Design the piece that fits a flat blade tang into a round handle tube on hedge shears. We need 200,000 a year, two per tool.

Take the inner face of the handle's end cap as datum:

- The tang is 19 x 3.42 mm and reaches 98 mm in. Its end needs a positive seat, so that the holes for the pin line up.
- The steel tube is 25.4 mm outside and 23.0 mm inside, with normal stock-tube scatter. Its end must sit at 1.5 mm.
- A 4 mm pin crosses tube and tang at 9.5 mm, square to the tang's faces, and needs a free path.

The user's squeeze bends the joint in the plane of the tang's width, with up to 66 N m at the front. The tang's edges must not dent the tube or push it out of round. No rattle; damp conditions.

The tang's edges carry the bending, so material goes there. Two rails, 9 mm wide and about 2 mm thick at the middle, spread their load over the tube's wall. Glass-filled nylon (PA6-GF30) takes the pressure.

Solid plastic above and below the tang would sink and warp in moulding. Instead, 14 half discs at 6 mm pitch keep the tube round. They alternate from side to side, so each half of a split mould can reach through and form the tang's seat opposite a disc. The first is 15 mm in, which leaves the pin a free path behind the 4 mm head.

The slot is 18.92 x 3.34 mm, a 0.08 mm press on the tang. Its floor, at 98 mm, seats the tang, and a rim 1.5 mm thick seats the tube. Together they line up the pin's holes.

A narrow ramped rib on each rail stands 0.15 mm beyond the nominal bore. It crushes to take up the tube's scatter.

CAD program (CadQuery, mm):

```python
"""Sleeve. Encloses the tang: two rails spread the load of its edges over the tube's wall, and half discs keep the tube round.
The rim seats on the tube and the tang on the floor, which brings the pin's holes in line."""

import cadquery as cq

UPPER, LOWER = 1, -1
T = 3.42  # 10 gauge strip
TANG_W = 19
TANG_LEN = 100
PRESS = 0.08
CRUSH = 0.15
INNER_D = 25.4
INNER_WALL = 1.2
INNER_BORE = INNER_D - 2 * INNER_WALL
CAP_WALL = 2
RIM, SLEEVE_HEAD, SLEEVE_FLOOR, RAIL_W = 1.5, 4, 4, 9
RIB, RIBS_FROM, RIB_PITCH, RIBS = 2.4, 15, 6, 14


def turned(*profile):
    """Revolves a profile of (radius, z) about z."""
    return cq.Workplane("XZ").polyline(profile).close().revolve(360, (0, 0, 0), (0, 1, 0))


def sleeve_ribs():
    """The place and side of each half disc: they lie over and under the tang in turn."""
    return [(RIBS_FROM + k * RIB_PITCH, (UPPER, LOWER)[k % 2]) for k in range(RIBS)]


radius, half, floor = (INNER_BORE + PRESS) / 2, (TANG_W - PRESS) / 2, TANG_LEN - CAP_WALL
end = floor + SLEEVE_FLOOR
rib = [(0, -RIB / 2), (radius + 0.5, 0.2 - RIB / 2), (radius + 0.5, -0.2), (radius - 0.7, RIB / 2 - 0.2), (0, RIB / 2)]

# the rails
rails = (
    cq.Workplane("XY", origin=(half, 0, 0))
    .polyline([(0, T / 2), (0, -T / 2), (0.1, -RAIL_W / 2), (4, -RAIL_W / 2), (4, RAIL_W / 2), (0.1, RAIL_W / 2)])
    .close()
    .extrude(end)
    .mirror("YZ", (0, 0, 0), union=True)
)

# head, half discs with a lead-in, and floor
discs = (
    cq.Workplane("YZ")
    .polyline([(-INNER_D, 0), (INNER_D, 0), (INNER_D, SLEEVE_HEAD - 0.4), (0, SLEEVE_HEAD), (-INNER_D, SLEEVE_HEAD - 0.4)])
    .close()
)
for z, side in sleeve_ribs():
    discs = discs.polyline([(side * y, z + dz) for y, dz in rib]).close()
discs = discs.moveTo(0, floor + SLEEVE_FLOOR / 2).rect(6, SLEEVE_FLOOR).extrude(INNER_D / 2, both=True)

envelope = turned((0, 0), (radius + 0.3, 0), (INNER_D / 2 - 0.3, RIM - 0.5), (INNER_D / 2 - 0.3, RIM), (radius, RIM),
                  (radius, floor - 2), (radius - 0.6, end), (0, end))

# a ramped crush rib on each rail takes up the scatter of the tube's bore
crest = INNER_BORE / 2 + CRUSH
crush_ribs = (
    cq.Workplane("XZ")
    .polyline([(radius - 0.5, RIM), (crest, RIM), (crest, floor - 6), (radius - 0.5, floor)])
    .close()
    .extrude(0.3, both=True)
    .mirror("YZ", (0, 0, 0), union=True)
)

tang = cq.Workplane("XY").box(2 * half, T - PRESS, floor, centered=(True, True, False))

result = rails.union(discs).intersect(envelope).union(crush_ribs).cut(tang)
```
